Return air in a pass box must go through a panel prefilter, not round it. Design the seal between filter and pocket.

From the filter's middle: its aluminium frame is 370 x 280 outside, with a rim 12 wide. The pocket's side walls stand 284 apart across the short way. Across the long way, four round standoffs leave 374 between them. The pocket's floor has an opening of 346 x 256. Once the filter is clipped down, 3.8 remains between its rim and that floor.

Four clips press the filter, each with 60 N at most. The seal should also keep the filter from sliding about in its pocket, and stay on the filter while it is handled. The air is dry, at up to 70 °C. Each box has two; we need 600 a year.

A closed ring of soft foam, 6 thick and 9 wide, seals the 3.8 gap by being squeezed a little over a third. About 7 of its width lies on the rim, an area of some 8,900 mm². At about 20 kPa that takes 178 N, or 45 N per clip, within their 60 N. A stiff rubber would ask far more.

The outside is 374 x 284, 2 larger than the filter all round. It therefore touches the pocket's walls and the standoffs and centres the filter without another part. Its inside, 356 x 266, stays 5 clear of the pocket's opening on every side.

The foam is self-adhesive, so it stays on the filter. A steel-rule die cuts the ring in one piece, with no joints at the corners to leak.

The model, in CadQuery:

```python
"""Prefilter gasket."""

import cadquery as cq

PREFILTER_W = 370
PREFILTER_H = 280
PREFILTER_PLAY = 2
FOAM_T = 6
FOAM_W = 9

width = PREFILTER_W + 2 * PREFILTER_PLAY
height = PREFILTER_H + 2 * PREFILTER_PLAY

# Stuck to the prefilter, it centres it in its pocket. At its free thickness; the clips squeeze it by a third
result = (
    cq.Workplane("XY")
    .rect(width, height)
    .extrude(FOAM_T)
    .edges("|Z")
    .fillet(1)
    .cut(cq.Workplane("XY").rect(width - 2 * FOAM_W, height - 2 * FOAM_W).extrude(FOAM_T))
)
```
